- Joins a cable drum to its shaft and holds the drum's two side flanges parallel.
- Datum: midway between the flanges, along the shaft.
- Flanges: 6 mm plate, inner faces 136 mm apart, with 80.4 mm holes. They are welded on.
- Shaft: 50 mm, with a 14 × 9 × 70 key centred at −65 mm.
- The shaft steps down at +88 mm, and a slot for wires begins at −113 mm. The hub must cover neither.
- The drum must not creep along the shaft, and must come off for repair.
- Torque: 25 N m at most.
- 120 a year.

Two short hubs would have to be lined up while the drum is welded. One sleeve through both flanges does that by itself, so I turn it from thick S235 tube.

The middle is 90 mm across and 136 mm long; the ends are 80 mm. Each flange slips over an end and lies against a 5 mm shoulder, which sets the spacing and keeps it square for welding.

The sleeve runs from −108 to +83 mm, 5 mm short of the wire slot and of the shaft's step. The longer end leaves room outside the flange for two M10 set screws at −92 mm, a quarter turn apart, where a key can reach them. They stop the drum from creeping. The wall there is 15 mm, enough thread for M10.

Welding pulls the bore out of true, so it is sized by a broach afterwards. The keyway is then broached along its full length, so the drum slides off over the key.

The part in CadQuery (millimetres):

```python
"""Drum hub."""

import cadquery as cq

HUB_KEY = (14, 9, 70, 5.5)
DRUM_W = 136
DRUM_SEAT_D = 50
DRUM_HUB_D, DRUM_HUB_COLLAR, DRUM_HUB_ENDS, KEY_PLAY = 80, 90, (83, -108), 0.1
SET_SCREW_Z = -92
SET_SCREW_ANGLES = (90, 180)


def keyway_top(key, bore):
    return bore / 2 - key[3] + key[1] + 0.4


def stepped(*steps):
    """The (r, z) corners along a shaft, from steps of (diameter, from, to, chamfer at from, chamfer at to)."""
    points = []
    for d, z0, z1, c0, c1 in steps:
        points += [(d / 2 - c0, z0)] + [(d / 2, z0 + c0)] * bool(c0) + [(d / 2, z1 - c1)] * bool(c1) + [(d / 2 - c1, z1)]
    return points


DRUM_HUB_STEPS = ((DRUM_HUB_D, DRUM_HUB_ENDS[1], -DRUM_W / 2, 1, 0), (DRUM_HUB_COLLAR, -DRUM_W / 2, DRUM_W / 2, 0, 0), (DRUM_HUB_D, DRUM_W / 2, DRUM_HUB_ENDS[0], 0, 1))


def make_drum_hub():
    """One sleeve through both flanges, which lie against its collar."""
    (high, low), r = DRUM_HUB_ENDS, DRUM_SEAT_D / 2
    hub = (
        cq.Workplane("XZ")
        .polyline([(r, low + 0.5), (r + 0.5, low), *stepped(*DRUM_HUB_STEPS), (r + 0.5, high), (r, high - 0.5)])
        .close()
        .revolve(360, (0, 0, 0), (0, 1, 0))
    )
    keyway = cq.Workplane("XY", origin=(0, 0, low)).box(
        keyway_top(HUB_KEY, DRUM_SEAT_D), HUB_KEY[0] + KEY_PLAY, high - low, centered=(False, True, False)
    )
    hub = hub.cut(keyway)
    set_screw = cq.Workplane("YZ", origin=(0, 0, SET_SCREW_Z)).circle(5).extrude(DRUM_HUB_COLLAR / 2)
    for angle in SET_SCREW_ANGLES:
        hub = hub.cut(set_screw.rotate((0, 0, 0), (0, 0, 1), angle))
    return hub


result = make_drum_hub()
```
